A sloping brace has to end under a table's side beam in a joint that the buyer can bolt up from below. We need the piece between them, four a table, 1,200 a year.

Datum is the beam's centreline on its flat underside, which is 50.8 mm wide. The beam has two M8 threads, 14 mm from the centreline toward the table's middle and 38 mm either side of datum along the beam. The bolts have 13 mm hexagon heads.

The brace is a tube 25.4 mm wide that arrives at 45 degrees along the beam. Its level-cut end is 71.8 mm long, centred on datum lengthwise and 10 mm outward of the centreline. It stops 6 mm short of the beam. It pushes or pulls with 600 N along its length. Keep within the beam's width.

The 6 mm gap asks for a 6 mm plate, laser cut from S235, welded to the brace and painted with it. It is 50.8 mm wide, flush with the beam, and 104 mm long, which leaves 9.5 mm of metal beyond each 9 mm hole.

The bolts sit beside the brace. That leaves 3.8 mm between the tube and the corners of the bolt heads, enough for a spanner from below.

Being off to one side costs some bending. When the brace pulls, its vertical share is 424 N, acting 24 mm from the bolt line: 10.2 N m. On the section through the two holes, 86 x 6 mm, that is 20 MPa. Corners have a 3 mm radius.

The part in OpenSCAD (millimetres):

```openscad
// Brace pad. The origin is in the plate's middle plane, 3 mm below datum; x points outward, y along the beam.

$fn = 96;

eps = 0.01;

FLAT = 6;
LEG = 50.8;
WIDTH = 104;
CORNER_R = 3;
PAD_BOLT_X = -14;
PAD_BOLT_Y = 38;
CLEAR_8 = 9;  // M8 clearance

module oblong(length, width, radius) {
    offset(r = radius)
        square([length - 2 * radius, width - 2 * radius], center = true);
}

difference() {
    linear_extrude(height = FLAT, center = true)
        oblong(LEG, WIDTH, CORNER_R);

    for (s = [-1, 1])
        translate([PAD_BOLT_X, s * PAD_BOLT_Y, 0])
            cylinder(d = CLEAR_8, h = FLAT + 2 * eps, center = true);
}
```
